- Purpose: closes the top of a robot's skirt below the waist, and keeps spilt drinks out of the electronics.
- Datum: robot's middle at floor level. x sideways, y backward, z up, in mm.
- Skirt: an oval shell, 3.5 thick. Half width, front and back are 137, −163, 121 at z 760; 124, −141, 117 at z 795; 108, −114, 113 at z 822. Its rim lies at z 786 for y −20 and climbs 0.155 per mm backward. It may ride up to 2 higher.
- Foam strip, 9 × 4, to seal against the skirt's inside. It wants squeezing by about a third.
- Steel plate below: 5 thick, top at z 813. Its corners, rounded by 8, are at x ±40, y −70; x ±105, y −28; x ±105, y −2; and x ±46, y 96. Waist shell above: underside at z 816. Four screws join them at x ±96, y −15 and x ±35, y 87, 4.2 mm thick.
- It is lowered over a column that ends in a plate 128 wide, rear face at y 41.
- 3,000 a year.

The gap between plate and waist leaves 3 mm, so a 3 mm flange lies clamped there, with four 4.5 mm holes for the screws that pass through. From it the outer wall carries on the skirt's surface down to the seam. The wall is about 49 mm high in front and only 7 mm at the back, because the rim climbs.

The edge stops 2 mm above the skirt's rim, which leaves the skirt room to ride up. An open seam would let drinks in, so a tongue 2.3 mm thick hangs 9 mm below the seam's middle, inside the skirt. It stands 2.7 mm from the inner edge of the skirt's rim, and that edge squeezes the 4 mm foam by 32% at the sides. The tongue's draft makes that 27% in front and 38% at the back. Below its rim the skirt leans away, so in front the foam touches it over only about 2 mm of its height. At the back the tongue hangs beside the steel plate and clears the plate's rear corners by only about 0.4 mm, so the collar is centred there before the screws are tightened.

The opening is an oval of 160 by 144 mm. At y 41 it is still 131 mm wide and passes the column's plate.

It is moulded in ABS and drawn upward. The sprue stands on the flange, where the waist hides it.

CAD program (build123d, mm):

```python
"""Hip collar. Its tongue hangs inside the skirt's top, and carries the gasket."""

import functools
import math
from bisect import bisect
from dataclasses import dataclass
from itertools import accumulate
from build123d import *

@dataclass(frozen=True)
class Form:
    """A smooth body along the plane's X. Rows: (x, y0, y1, z0, z1, z of the widest line, fullness: 2 is an ellipse).
    ends: (depth, fullness) of the dome that closes each end, or None. draft: lean of both halves away from the widest line."""
    rows: tuple
    axes: tuple = ((0, 0, 1), (0, 1, 0))
    ends: tuple = (None, None)
    draft: float = 0
    stations: int = 20


def between(rows, x):
    """The row at x, on smooth curves through the given rows."""
    def slope(k):
        a, b, c = rows[max(k - 1, 0)], rows[k], rows[min(k + 1, len(rows) - 1)]
        if a is b or b is c:
            return [(v - u) / (c[0] - a[0]) for u, v in zip(a, c)]
        h, g = b[0] - a[0], c[0] - b[0]
        return [((v - u) * g / h + (w - v) * h / g) / (h + g) for u, v, w in zip(a, b, c)]

    k = min(max(bisect([r[0] for r in rows], x) - 1, 0), len(rows) - 2)
    h = rows[k + 1][0] - rows[k][0]
    t = (x - rows[k][0]) / h
    return [(1 + 2 * t) * (1 - t) ** 2 * a + t * (1 - t) ** 2 * h * p + t * t * (3 - 2 * t) * b + t * t * (t - 1) * h * q
            for a, b, p, q in zip(rows[k], rows[k + 1], slope(k), slope(k + 1))]


@functools.cache
def section(form, x):
    """Middle and half width, depth below and above the widest line, that line's height and the fullness at x, domes included."""
    _, y0, y1, z0, z1, mid, n = between(form.rows, x)
    f = 1
    for end, inside in zip(form.ends, (x - form.rows[0][0], form.rows[-1][0] - x)):
        if end and inside < end[0]:
            f *= (1 - (1 - max(inside, 0) / end[0]) ** end[1]) ** (1 / end[1])
    return (y0 + y1) / 2, f * (y1 - y0) / 2, f * (mid - z0), f * (z1 - mid), mid, n


def spot(form, x, turn, wall=0.0):
    """The point of a form at x, turned from +Y toward +Z, wall below its surface."""
    def point(x, turn):
        y, half, below, above, mid, n = section(form, x)
        c, s = math.cos(math.radians(turn)), math.sin(math.radians(turn))
        r = (abs(c) ** n + abs(s) ** n) ** (-1 / n)
        rise = r * s * (above if s > 0 else below)
        return Vector(x, y + r * c * (half - math.tan(math.radians(form.draft)) * abs(rise)), mid + rise)

    here = point(x, turn)
    if not wall:
        return here
    inward = (point(x + 0.01, turn) - point(x - 0.01, turn)).cross(point(x, turn + 0.1) - point(x, turn - 0.1))
    return here + inward.normalized() * wall


@functools.cache
def stations(form):
    """Places at even steps along a form's outline."""
    a, b = form.rows[0][0], form.rows[-1][0]
    widest = max(r[2] - r[1] for r in form.rows) / 2
    fine = [x for k in range(601) if section(form, x := a + (b - a) * (1 - math.cos(k * math.pi / 600)) / 2)[1] > 0.07 * widest]
    outline = [(x, *section(form, x)[:4]) for x in fine]
    run = [0, *accumulate(math.dist(p, q) for p, q in zip(outline, outline[1:]))]
    return [between(list(zip(run, fine)), run[-1] * k / (form.stations - 1))[1] for k in range(form.stations)]


@functools.cache
def skin(form, wall=0.0, start=None):
    """A form as a solid, wall below its surface: all round, or the half that begins at the turn start.
    A body inside the surface runs a little past the open faces, so that a shell is the one less the other."""
    at, places, wires = Plane((0, 0, 0), x_dir=form.axes[0], z_dir=form.axes[1]), stations(form), []
    turns = [k * 15 + 90 for k in range(24)] if start is None else [start + k * 12 for k in range(16)]
    for x in places:
        points = [spot(form, x, t, wall) for t in turns]
        if x in (places[0], places[-1]):
            way, domed = (-1, form.ends[0]) if x == places[0] else (1, form.ends[1])
            level = sum(p.X for p in points) / len(points) if domed else x + way * wall / 4
            points = [Vector(level, p.Y, p.Z) for p in points]
        if start is None:
            wires.append(Wire(Edge.make_spline(points, periodic=True, parameters=list(range(25)))))
            continue
        ways = [(spot(form, x, turns[0] + 1) - spot(form, x, turns[0])).normalized(), (spot(form, x, turns[-1]) - spot(form, x, turns[-1] - 1)).normalized()]
        ways = [Vector(0, w.Y, w.Z) for w in ways]
        points[0], points[-1] = points[0] - ways[0] * min(wall / 8, 0.4), points[-1] + ways[1] * min(wall / 8, 0.4)
        ways = [ways[0] * (points[1] - points[0]).length, ways[1] * (points[-1] - points[-2]).length]
        wires.append(Wire([Edge.make_spline(points, ways, parameters=list(range(16)), scale=False), Edge.make_line(points[-1], points[0])]))
    return Solid.make_loft([at * w for w in wires])


def upright(rows, mid=None, **words):
    """A form along z, symmetric in x, from rows (z, half width, front y, back y, fullness), with its widest line at y = mid."""
    return Form(tuple((z, -a, a, f, b, (f + b) / 2 if mid is None else mid, n) for z, a, f, b, n in rows), **words)


def grown(points, by):
    """A closed, anticlockwise outline, moved outward."""
    ways = [(Vector(c) - Vector(b)).normalized() + (Vector(b) - Vector(a)).normalized() for a, b, c in zip(points[-1:] + points[:-1], points, points[1:] + points[:1])]
    return [Vector(p) + Vector(w.Y, -w.X).normalized() * by for p, w in zip(points, ways)]


def paces(points):
    """Parameters for a closed spline through the points."""
    return [0, *accumulate(math.dist(a, b) ** 0.8 for a, b in zip(points, points[1:] + points[:1]))]


def prism(points, at, low, high, by=0.0, draft=0.0):
    """A smooth outline on a plane, grown by a margin, from the height low to high. With draft it widens on the way."""
    def outline(z, margin):
        return at.offset(z) * Wire(Edge.make_spline(grown(points, margin), periodic=True, parameters=paces(points)))

    if not draft:
        return Solid.extrude(Face(outline(low, by)), at.z_dir * (high - low))
    return Solid.make_loft([outline(low, by), outline(high, by + abs(high - low) * math.tan(math.radians(draft)))], ruled=True)


def post(at, way, d, length, draft=0.0):
    """A round post or hole from a point along a direction. With draft it widens on the way."""
    plane = Plane(at, z_dir=way)
    return Solid.make_cone(d / 2, d / 2 + length * math.tan(math.radians(draft)), length, plane) if draft else Solid.make_cylinder(d / 2, length, plane)


WALL_LARGE = 3.5
WALL = 3
SKIRT_PLAY = 2
HIP_TONGUE = (9, 2.3)
HIP_GAP = 2.7
M4_CLEAR = 4.5
DOWN = (0, 0, -1)
SIDES = (1, -1)
SKIRT_MID = -20
SKIRT = upright([(62, 261, -275, 277, 2), (100, 256, -274, 267, 2), (140, 248, -272, 251, 2), (180, 238, -269, 232, 2), (230, 226, -265, 211, 2),
                 (340, 203, -253, 175, 2), (470, 181, -234, 147, 2), (610, 160, -207, 131, 2), (700, 148, -186, 126, 2), (760, 137, -163, 121, 2),
                 (795, 124, -141, 117, 2), (822, 108, -114, 113, 2)], SKIRT_MID, stations=28)
HIP_SEAM = Plane((0, SKIRT_MID, 787), x_dir=(1, 0, 0), z_dir=(0, -0.155, 1))
HIP_TOP = 816
HIP_OPENING = (80, 72)


def mirrored(points):
    return [(side * p[0], *p[1:]) for side in SIDES for p in points]


WAIST_SCREWS = mirrored([(96, -15), (35, 87)])


@functools.cache
def skirt_mouth():
    """The inner edge of the skirt's top, seen from above."""
    edge = skin(SKIRT, WALL_LARGE).split(HIP_SEAM.offset(-SKIRT_PLAY / 2), Keep.BOTTOM).faces().sort_by(Axis.Z)[-1].outer_wire()
    return sorted(((p.X, p.Y) for k in range(24) for p in [edge @ (k / 24)]), key=lambda p: math.atan2(p[1], p[0]))


def in_mouth(inset, draft=0.6):
    """An upright body, an inset inside the skirt's mouth at the height of the seam's middle. With draft it widens upward."""
    reach = 40
    ends = [HIP_SEAM.origin.Z + way * math.copysign(reach, draft) for way in (-1, 1)]
    return prism(skirt_mouth(), Plane.XY, *ends, -inset - reach * math.tan(math.radians(abs(draft))), abs(draft))


(long, thick), under_top = HIP_TONGUE, Plane.XY.offset(HIP_TOP - WALL)
with BuildPart() as hip:
    add(skin(SKIRT))
    split(bisect_by=Plane.XY.offset(HIP_TOP), keep=Keep.BOTTOM)
    add(skin(SKIRT, WALL).split(under_top, Keep.BOTTOM), mode=Mode.SUBTRACT)
    split(bisect_by=HIP_SEAM.offset(SKIRT_PLAY / 2))
    add((in_mouth(HIP_GAP) - in_mouth(HIP_GAP + thick, -0.6)).split(HIP_SEAM.offset(-long)).split(under_top.offset(1), Keep.BOTTOM) & skin(SKIRT, WALL / 2))
    for down in (-1, WALL + 1):
        with BuildSketch(Plane.XY.offset(HIP_TOP - down)):
            Ellipse(*(half + down / 60 for half in HIP_OPENING))
    loft(mode=Mode.SUBTRACT)
    add([post((x, y, HIP_TOP), DOWN, M4_CLEAR, WALL, 1) for x, y in WAIST_SCREWS], mode=Mode.SUBTRACT)

result = hip.part
```
